When the robot backs into its dock, a row of sprung contacts presses on this piece and passes 25 A at 29 V. One piece serves each pole, with their centre lines 18 mm apart. It lies in an insulating block, in a pocket 60.6 x 12.6 mm and 2 mm deep with 3 mm corner radii. Two brass posts, 8 mm in diameter, meet its back 18 mm either side of its middle; M4 countersunk screws pass through piece and posts and clamp them with lock nuts behind the block. The block itself is held by two more screws, undone from outside. The dock's contacts slide a little on every visit, so nothing may stand above the face, and the piece must be easy to replace. Floors are mopped nearby. Make 300 a year.

Copper carries the current with little heat: 25 A through 12 x 4 mm is about 0.5 A/mm². Nickel plating, 10 µm, keeps the face from tarnishing where it is splashed and rubbed.

The strip is 60 x 12 mm with 3 mm corners, 0.3 mm clear of its pocket on every side, and leaves 6 mm between the poles. Thickness follows from the screws. An M4 countersink is about 2.5 mm deep, so a 2 mm strip would be cut right through. At 4 mm there are 1.5 mm left under the cone, and the face stands 2 mm out of the block, where the dock's contacts reach it first.

The screw heads lie flush. The same two screws hold the strip and make the joint to the posts. Their nuts are loose and would turn with them, so to change a worn strip the block is unscrewed and drawn out first, and each nut is held while its screw is undone. It is laser-cut, then drilled and countersunk in a jig.

CAD program (build123d, mm):

```python
"""Charge strip."""

from build123d import *

UP = (0, 0, 1)


def pair(half, middle=0):
    return [middle - half, middle + half]


def grid(xs, ys, zs):
    """Every point with these coordinates; each is a number or a list."""
    xs, ys, zs = (v if isinstance(v, (list, tuple)) else [v] for v in (xs, ys, zs))
    return [(x, y, z) for x in xs for y in ys for z in zs]


CLEAR = {3: 3.4, 4: 4.5, 5: 5.5, 6: 6.6, 8: 9}
SINK = 2.24  # ISO 10642 head, in diameters
STRIP = (60, 12, 4)
STRIP_SCREW_X = 18
UNDER = (Align.CENTER, Align.CENTER, Align.MAX)


def seats(points, way):
    """Places at the points, with z along the way."""
    return [Location(Plane(point, z_dir=way)) for point in points]


def drill(points, way, d, deep):
    """Holes into a face that looks along the way."""
    with Locations(seats(points, way)):
        Cylinder(d / 2, deep, align=UNDER, mode=Mode.SUBTRACT)


def countersink(points, way, size, deep):
    drill(points, way, CLEAR[size], deep)
    with Locations(seats(points, way)):
        Cone(size / 2, SINK * size / 2, (SINK - 1) * size / 2, align=UNDER, mode=Mode.SUBTRACT)


def rounded(w, h, r=None):
    """A rounded rectangle; without r, a slot or a circle."""
    with BuildSketch() as sketch:
        if r:
            RectangleRounded(w, h, r)
        elif w == h:
            Circle(w / 2)
        else:
            SlotOverall(max(w, h), min(w, h), rotation=0 if w > h else 90)
    return sketch.face()


with BuildPart() as strip:
    extrude(rounded(STRIP[0], STRIP[1], 3), amount=STRIP[2])
    countersink(grid(pair(STRIP_SCREW_X), 0, STRIP[2]), UP, 4, STRIP[2])

result = strip.part
```
